At the top of a helicopter's tail strut, this part carries a 35 mm motor that drives a propeller directly, with up to 25 N of thrust along the motor's axis. From that axis, the motor has four M3 threads on a 25 mm circle, at 45° to the strut; two clamps on the strut, below the motor, present flat feet in the same plane as its base, each with two M3 threads 10 mm apart, at 29 and 55 mm. The motor's leads come down beside the strut and have to be tied between the clamps with a 2.5 mm cable tie. Twenty are needed each year.

Motor base and clamp feet lie in one plane, so a flat plate is enough, laser-cut from 3 mm 6061 with no bends.

Thrust bends it over the upper clamp: 25 N × 29 mm = 0.73 N m. There the plate is 25 mm wide, less two 3.4 mm holes, which gives 26 MPa. That is low enough for a part that a propeller shakes all through the flight.

A 36 mm disc backs the whole motor base, with an 8 mm hole in its centre. Below it the plate tapers from about 28 to 20 mm, enough for the clamps' screws. Between the clamps a slot, 15 mm along the strut and 10 wide, passes the cable tie, so the leads are held to the same piece as the motor and don't flex against it.

The model, in build123d:

```python
"""Tail motor plate. y runs up the strut from the motor's axis; four M3 on a 25 circle."""

from build123d import *

CLEAR = {3: 3.4, 4: 4.5, 5: 5.5, 6: 6.6}
SIDES = (1, -1)
TAIL_AXIS = 489
MOTOR_CLAMPS = (434, 460)
CLAMP_FOOT_HOLES = 10
TAIL_PLATE = 3
PLATE_SLOT = (15, 10)
TAIL_MOTOR = (35, 44)
TAIL_BOLTS = 25


def outline(corners, radius=0):
    """A face through corners (x, y) or (x, y, radius)."""
    with BuildSketch() as sketch:
        turn = sum(a[0] * b[1] - a[1] * b[0] for a, b in zip(corners, corners[1:] + corners[:1]))
        Polygon(*[c[:2] for c in (corners if turn > 0 else corners[::-1])], align=None)
        for c in corners:
            if r := c[2] if len(c) > 2 else radius:
                fillet(sketch.vertices().sort_by_distance((c[0], c[1], 0))[0], r)
    return sketch.sketch


def mirrored(half):
    """The corners of a whole outline from those on the +x side."""
    return half + [(-c[0], *c[1:]) for c in half[::-1] if c[0]]


low = MOTOR_CLAMPS[0] - TAIL_AXIS - 6
with BuildPart() as part:
    with BuildSketch():
        Circle(TAIL_MOTOR[0] / 2 + 0.5)
        add(outline(mirrored([(15, 0), (10, low, 4)])))
        Circle(4, mode=Mode.SUBTRACT)
        with PolarLocations(TAIL_BOLTS / 2, 4, 45):
            Circle(CLEAR[3] / 2, mode=Mode.SUBTRACT)
        with Locations(*[(s * CLAMP_FOOT_HOLES / 2, t - TAIL_AXIS) for t in MOTOR_CLAMPS for s in SIDES]):
            Circle(CLEAR[3] / 2, mode=Mode.SUBTRACT)
        with Locations((0, sum(MOTOR_CLAMPS) / 2 - TAIL_AXIS)):
            SlotOverall(*PLATE_SLOT, rotation=90, mode=Mode.SUBTRACT)
    extrude(amount=TAIL_PLATE)

result = part.part
```
